At the rear of a servo motor, a small hub turns the encoder through an Oldham coupling. Distances run rearward from the shaft shoulder that the hub rests against.

- Shaft stub: 12 mm diameter, 8.5 mm long, with a 3 mm cross hole at 4.5 mm for a spring pin.
- Coupling: a tongue 5 mm wide and up to 28 mm long enters the hub's rear face by up to 4 mm. It must lie square to the pin, since this angle tells the drive where the magnetic poles are.
- The motor's rear bracket is fitted over the hub through a 31 mm hole.
- A transit cover stands at 15.2 mm and must not be touched.
- The torque is only what an encoder takes, at up to 5000 rpm.
- Quantity: 10,000 a year.

The tongue wants a long slot, while the bracket's 31 mm hole limits the swing. I use a 21 mm round body with two arms, 28 mm across the ends and 11 mm wide. With its corners rounded it swings 29.5 mm and passes the hole.

The slot is 5 mm wide and 4 mm deep across the whole span, with 3 mm of metal on each side. The hub is 13 mm long, so 9 mm remain ahead of the slot. The 8.5 mm stub ends 0.5 mm short of the tongue, and the transit cover is 2.2 mm away.

The outline and slot both run in the pressing direction, so sintered steel suits it. The bore is sized afterwards and its mouth chamfered for the stub. The 3 mm pin hole is drilled in a jig that takes its angle from the slot.

The model, in FreeCAD:

```python
"""Encoder hub, with z = 0 on the face that rests against the shaft shoulder; rearward is -z."""

import math
import FreeCAD as App
import Part
from FreeCAD import Vector

LEAD_IN = 0.5  # chamfer at the bore's mouth
STUB_D = 12
HUB_D = 21
HUB_L = 13
HUB_SPAN = 28
HUB_FORK_W = 11
HUB_SLOT_W = 5
HUB_SLOT_DEPTH = 4
PIN_D = 3
PIN_FROM = 4.5


def hub_outline():
    r = HUB_D / 2
    x_end, y_side = HUB_SPAN / 2, HUB_FORK_W / 2
    corner, blend = 1, 1.5

    # centre of the blend between the round and the fork's side
    by = y_side + blend
    bx = math.sqrt((r + blend) ** 2 - by ** 2)
    tx, ty = bx * r / (r + blend), by * r / (r + blend)
    angle = (math.atan2(-by, -bx) - math.pi / 2) / 2  # halfway along the blend
    mx, my = bx + blend * math.cos(angle), by + blend * math.sin(angle)
    xc, yc = x_end - corner, y_side - corner
    k = corner * math.sqrt(0.5)

    edges = []
    for s in (1, -1):  # one end of the fork and a round, then the same half a turn on
        def p(x, y):
            return Vector(s * x, s * y, 0)

        edges += [
            Part.Arc(p(tx, ty), p(mx, my), p(bx, y_side)).toShape(),
            Part.LineSegment(p(bx, y_side), p(xc, y_side)).toShape(),
            Part.Arc(p(xc, y_side), p(xc + k, yc + k), p(x_end, yc)).toShape(),
            Part.LineSegment(p(x_end, yc), p(x_end, -yc)).toShape(),
            Part.Arc(p(x_end, -yc), p(xc + k, -yc - k), p(xc, -y_side)).toShape(),
            Part.LineSegment(p(xc, -y_side), p(bx, -y_side)).toShape(),
            Part.Arc(p(bx, -y_side), p(mx, -my), p(tx, -ty)).toShape(),
            Part.Arc(p(tx, -ty), p(0, -r), p(-tx, -ty)).toShape(),
        ]
    return Part.Face(Part.Wire(edges))


hub = hub_outline().extrude(Vector(0, 0, -HUB_L))
hub = hub.cut(Part.makeCylinder(STUB_D / 2, HUB_L + 2, Vector(0, 0, -HUB_L - 1)))
mouth = [e for e in hub.Edges
         if isinstance(e.Curve, Part.Circle)
         and abs(e.Curve.Radius - STUB_D / 2) < 0.01
         and abs(e.Curve.Center.z) < 0.01]
hub = hub.makeChamfer(LEAD_IN, mouth)

slot = Part.makeBox(HUB_SPAN + 2, HUB_SLOT_W, HUB_SLOT_DEPTH + 1,
                    Vector(-HUB_SPAN / 2 - 1, -HUB_SLOT_W / 2, -HUB_L - 1))
hub = hub.cut(slot)
pin = Part.makeCylinder(PIN_D / 2, HUB_D + 2, Vector(0, -HUB_D / 2 - 1, -PIN_FROM), Vector(0, 1, 0))
hub = hub.cut(pin)

result = hub
Part.show(result)
```
